Front half of a toy robot's left shoulder: it covers the joint and carries the arm's pivot. Datum: the pivot, with x outward, y up and z forward.

- The arm's lever turns on this part with a bore that widens from 4.8 mm at z = −4.5 to 5.0 at z = 3.7. It is 6.4 mm wide and swings between 11 and 38 degrees below horizontal. Stop it 3 degrees beyond each end.
- A torso lug with a 5 mm hole lies at z 3.9–5.3. The rear half of the shoulder meets this part at z = −4.7, where a 2.2 × 6.5 mm screw enters through 1.4 mm.
- The arm has a hollow of 9.5 mm radius around the pivot.
- The torso's top lies 6.5 mm above the pivot, and its curved side must be met without a visible gap.
- The arm's clutch gives way at 50 N mm. A child may then push the arm against its stop, and the toy falls 0.9 m.
- 200,000 a year.

The visible ball and the hidden pivot are one black ABS moulding, which saves a separate axle. The ball has a radius of 9 mm, 0.5 less than the arm's hollow, and a 1.4 mm wall. It leans 27 degrees and flares into a collar that follows the torso with 0.1 mm to spare.

From the ball's inside a boss runs back to z = −4.7. It is 4.5 mm across at its tip and about 4.7 at its root, so it tapers with the lever's bore and leaves about 0.3 mm of play all along. A wider step of 6.2 mm bears on the torso lug at z = 5.3. One screw from the rear then pulls both halves of the shoulder against the torso. The pilot hole starts at 1.8 mm and takes 5.1 mm of the screw: 3.3 mm of full thread and the 1.8 mm point.

A slot cut into the ball lets the lever out. Its two ends stand 3 degrees beyond the lever's swing and serve as the stops.

The part in CadQuery (millimetres):

```python
"""Left shoulder front."""

from math import atan2, cos, degrees, hypot, pi, radians, sin, tan
import cadquery as cq

FRONT, REAR = 1, -1
WALL = 1.6  # left in front of the pilot hole
PLATE = 1.4  # the ball's wall, the torso's lug and the floor under the screw's head
LINING = 0.5  # ribs and bosses run out this far under the skin
PIN_DRAFT, NOTCH_DRAFT = 0.6, 3.0
GAP = 0.1  # between mouldings that lie in each other
PILOT, BOSS = 1.8, 4.6
TORSO_TOP = 91.5
TORSO_RIM = [(40, 37.5), (46, 38.3), (55, 38.2), (64, 37.5), (72, 36.3), (78, 34.3), (84, 31.4), (88, 29.2), (TORSO_TOP, 26.6)]  # y, half width
CHEST_DEPTHS = [31.2, 32.2, 32.6, 32.3, 31.2, 29.6, 27, 24.6, 22]
BELLY_ROWS = [(29.8, 28.5, 26), (34.5, 34, 29.2)]  # y, half width, depth
HIP_SWING = 72
SHOULDER = (34.7, 85)
SHOULDER_R, SHOULDER_LEAN = 9, 27
ARM_LEVER_HALF, ARM_LEVER_Z = 3.2, {FRONT: 3.7, REAR: 3.1}  # half width, and the depth to each side of the seam
ARM_SLOT = {way: deep + 0.2 for way, deep in ARM_LEVER_Z.items()}
SHOULDER_JOINT_Z = -ARM_SLOT[REAR] - PLATE
RACK_MODULE, SECTOR_TEETH = 0.8, 16
SECTOR_R = RACK_MODULE * SECTOR_TEETH / 2
STROKE = SECTOR_R * radians(HIP_SWING)
ARM_PIN = (20, 75.2)
FORK_RUN, FORK_DROP = SHOULDER[0] - ARM_PIN[0], SHOULDER[1] - ARM_PIN[1]
FORK_ANGLE = degrees(atan2(FORK_DROP, FORK_RUN))
ARM_SWING = FORK_ANGLE - degrees(atan2(FORK_DROP - STROKE, FORK_RUN))  # 27 degrees: 157 wide over the lowered hands
OVERTRAVEL = 3  # degrees from the end of an arm's swing to its stop
FLUTES = SECTOR_TEETH
ARM_LEVER_WAY = FORK_ANGLE - 2 * 360 / FLUTES  # two flutes from the line of the fork


def slope(angle):
    return tan(radians(angle))


def around(centre, radius, angle):
    return centre[0] + radius * cos(radians(angle)), centre[1] + radius * sin(radians(angle))


def inset(points, by):
    """An anticlockwise polygon with each side moved inward."""
    sides = []
    for (x0, y0), (x1, y1) in zip(points, points[1:] + points[:1]):
        length = hypot(x1 - x0, y1 - y0)
        a, b = (y0 - y1) / length, (x1 - x0) / length
        sides.append((a, b, a * x0 + b * y0 + by))
    return [
        ((c * e - b * f) / (a * e - b * d), (a * f - c * d) / (a * e - b * d))
        for (a, b, c), (d, e, f) in zip(sides[-1:] + sides[:-1], sides)
    ]


def prism(points, root, tip, draft):
    """A polygon, given at the tip, that widens toward its root."""
    grow = abs(tip - root) * slope(draft)
    return (
        cq.Workplane("XY", origin=(0, 0, root))
        .polyline(inset(points, -grow)).close()
        .workplane(offset=tip - root)
        .polyline(points).close()
        .loft(ruled=True)
    )


def slab(x0, x1, y0, y1, root, tip, draft):
    return prism([(x0, y0), (x1, y0), (x1, y1), (x0, y1)], root, tip, draft)


def post(root, tip, d, draft=PIN_DRAFT):
    """A boss or a core pin along Z, d across at its tip."""
    length = abs(tip - root)
    cone = cq.Solid.makeCone(
        d / 2 + length * slope(draft), d / 2, length, cq.Vector(0, 0, root), cq.Vector(0, 0, tip - root)
    )
    return cq.Workplane(obj=cone)


def arch(middle, across, crown, fullness=2.0):
    """Half of a superellipse on the seam, leaning in by the draft."""
    middle, across, crown = cq.Vector(middle), cq.Vector(across), cq.Vector(crown)
    lean = crown.Length * slope(2) / across.Length
    points = []
    for k in range(13):
        c, s = cos(k * pi / 12), sin(k * pi / 12)
        reach = (abs(c) ** fullness + abs(s) ** fullness) ** (-1 / fullness)
        points.append(middle + across * (c * reach * (1 - lean * s * reach)) + crown * (s * reach))
    ends = [crown - across * lean, crown * -1 - across * lean]
    return cq.Wire.assembleEdges([
        cq.Edge.makeSpline(points, tangents=ends),
        cq.Edge.makeLine(points[-1], points[0]),
    ])


def thinned(rows, t):
    """Rows of (place, size, size) inside a wall of t, which is measured square to the surface."""
    near = [(rows[max(k - 1, 0)], rows[min(k + 1, len(rows) - 1)]) for k in range(len(rows))]
    return [(row[0], *(row[i] - t * hypot(1, (b[i] - a[i]) / (b[0] - a[0])) for i in (1, 2))) for row, (a, b) in zip(rows, near)]


def pilot(mouth, bottom):
    return post(mouth, bottom, PILOT - 2 * abs(bottom - mouth) * slope(PIN_DRAFT))


def chest(t):
    rows = thinned([*BELLY_ROWS, *((y, w, d) for (y, w), d in zip(TORSO_RIM, CHEST_DEPTHS))], t)
    first, last = rows[0], rows[-1]
    rows[0] = (first[0] + t, first[1] + t * 1.2, first[2] + t * 0.75)
    rows[-1] = (last[0] - t, last[1] + t * 0.75, last[2] + t * 0.75)
    sections = [arch((0, y, 0), (w, 0, 0), (0, (60 - y) / 55, d), 2.8) for y, w, d in rows]
    return cq.Workplane(obj=cq.Solid.makeLoft(sections))


def shoulder_ball(t=0):
    """Half of the ball with the collar that flares onto the torso, about the pivot."""
    r = SHOULDER_R - t
    return (
        cq.Workplane("XY")
        .moveTo(r, 0)
        .threePointArc(around((0, 0), r, 40), around((0, 0), r, 80))
        .lineTo(-9, r + 2.6)
        .lineTo(-9, 0)
        .close()
        .revolve(180, (0, 0, 0), (1, 0, 0))
        .rotate((0, 0, 0), (0, 0, 1), SHOULDER_LEAN)
    )


def shoulder_slot():
    """Its ends stop the arm's lever."""
    low, high = ARM_LEVER_WAY - ARM_SWING - OVERTRAVEL, ARM_LEVER_WAY + OVERTRAVEL
    start, end = around((0, 0), ARM_LEVER_HALF, low - 90), around((0, 0), ARM_LEVER_HALF, high + 90)
    corners = [start, around(start, 13, low), around((0, 0), 15, (low + high) / 2), around(end, 13, high), end]
    return prism(corners, -1, ARM_SLOT[FRONT], NOTCH_DRAFT)


def shoulder_shell():
    joint, seat = SHOULDER_JOINT_Z, ARM_SLOT[FRONT] + PLATE
    shell = shoulder_ball().cut(shoulder_ball(PLATE)).cut(shoulder_slot())
    shell = shell.union(post(10, seat, BOSS + 1.6).intersect(shoulder_ball(LINING)))
    shell = shell.union(post(seat, joint, BOSS - GAP).faces("<Z").edges().chamfer(0.4))
    shell = shell.cut(pilot(joint, SHOULDER_R - WALL))
    # What the collar must clear: the flank, and the room over the torso's top
    shell = shell.cut(chest(-GAP).translate((-SHOULDER[0], -SHOULDER[1], 0)))
    return shell.cut(slab(-20, TORSO_RIM[-1][1] - SHOULDER[0] - 0.1, 0, 14, -1, 12, NOTCH_DRAFT))


result = shoulder_shell()
```
